The swashplate of a model helicopter passes steering from three servos to the spinning rotor. This ring is the half that turns with the rotor.

Measured from the centre of the tilt bearing:
- Inside: a spherical bearing, 22 mm across and 7 mm wide, centred on the datum. Below it the 10 mm mast and a 12 mm sleeve must stay free at 11° of tilt.
- Outside: a ball bearing 25 × 37 × 7 mm, its top 4.5 mm below the datum. Its inner ring reaches 28.8 mm; the fixed half of the plate surrounds it, level with its top.
- Four link balls, 90° apart, centred 23 mm out in the datum plane. Each stands 4.5 mm off its seat on an M2 screw that reaches 4.5 mm into the ring.
- 23 N at a ball, reversing at 1,600 rpm.

Make 1,000 a year.

Two bearings must share one axis, so I turn the ring from 6061-T6 bar and bond both in with 0.04 mm of play for the compound.

The upper part is a flange 37 mm across and 7 mm high. Its rim lies 18.5 mm out, which puts the balls at 23 mm, and it is as high as the spherical bearing it holds. That bearing drops in from above on to a step, where the bore narrows to 20 mm. At 11° of tilt the narrow bore still clears mast and sleeve by more than 2 mm.

Below the flange a spigot carries the ball bearing over its whole 7 mm. Between them is a shoulder 28.5 mm across and 1 mm high. It touches only the bearing's inner ring and lifts the flange clear of the fixed half.

The four M2 holes are blind, 5.1 mm of thread for a 4.5 mm screw, so they do not break into the bearing seat. They are tapped in an indexing jig.

The model, in FreeCAD:

```python
"""Swash inner ring."""

import math
import FreeCAD as App
import Part
from FreeCAD import Vector

PITCH = {2: 0.4, 2.5: 0.45, 3: 0.5, 4: 0.7}  # metric coarse threads
EDGE = 0.3  # lead-in chamfers
BOND = 0.04  # play of a bearing or dowel in a metal seat, for retaining compound
SWASH_BEARING = (25, 37, 7)  # 6805
SWASH_BALL = (12, 22, 10, 7, 18)  # GE12C: bore, outside, inner width, outer width, sphere
BALL_SEAT = 4.5
SWASH_INNER_R = 23
SWASH_STEP = 4.5
EAR_TOP = 3.5


def drill_tapped(piece, at, along, d, depth):
    """Cuts a blind tapped hole: where it enters, the way it runs, its diameter and depth."""
    core = d - PITCH[d]
    core_depth = depth + 3 * PITCH[d]
    piece = piece.cut(Part.makeCylinder(d / 2, depth + 0.3, at - along * 0.3, along))
    piece = piece.cut(Part.makeCylinder(core / 2, core_depth, at, along))
    return piece.cut(Part.makeCone(core / 2, 0, 0.3 * core, at + along * core_depth, along))


def stepped(outside, inside, edge=EDGE):
    """The half section (r, z) of a turned piece from rows (diameter, from z, to z), its outer corners chamfered."""
    corners = [(d / 2, z) for d, *ends in outside for z in ends] + [(d / 2, z) for d, *ends in inside for z in ends][::-1]
    section = []
    for before, here, after in zip(corners[-1:] + corners[:-1], corners, corners[1:] + corners[:1]):
        a, b = Vector(*here) - Vector(*before), Vector(*after) - Vector(*here)
        if a.cross(b).z > 0:
            size = min(edge, round(min(a.Length, b.Length) / 5, 1))
            ends = (Vector(*here) - a * (size / a.Length), Vector(*here) + b * (size / b.Length))
            section += [(round(p.x, 4), round(p.y, 4)) for p in ends] if size else [here]
        else:
            section.append(here)
    return section


def spin(section):
    """Revolves a half section (r, z) about z."""
    points = [Vector(r, 0, z) for r, z in section]
    face = Part.Face(Part.makePolygon(points + points[:1]))
    return face.revolve(Vector(0, 0, 0), Vector(0, 0, 1), 360)


def polar(radius, degrees, z=0):
    return Vector(radius * math.cos(math.radians(degrees)), radius * math.sin(math.radians(degrees)), z)


SWASH_FLANGE_R, SWASH_BOTTOM = SWASH_INNER_R - BALL_SEAT, -SWASH_STEP - SWASH_BEARING[2]
SWASH_THROAT = SWASH_BALL[1] - 2
SWASH_INNER = stepped([(SWASH_BEARING[0] - BOND, SWASH_BOTTOM, -SWASH_STEP), (28.5, -SWASH_STEP, -EAR_TOP), (2 * SWASH_FLANGE_R, -EAR_TOP, EAR_TOP)],
                      [(SWASH_THROAT, SWASH_BOTTOM, -SWASH_BALL[3] / 2), (SWASH_BALL[1] + BOND, -SWASH_BALL[3] / 2, EAR_TOP)])

piece = spin(SWASH_INNER)
for k in range(4):
    piece = drill_tapped(piece, polar(SWASH_FLANGE_R, 90 * k), polar(-1, 90 * k), 2, 5.1)

result = piece
Part.show(result)
```
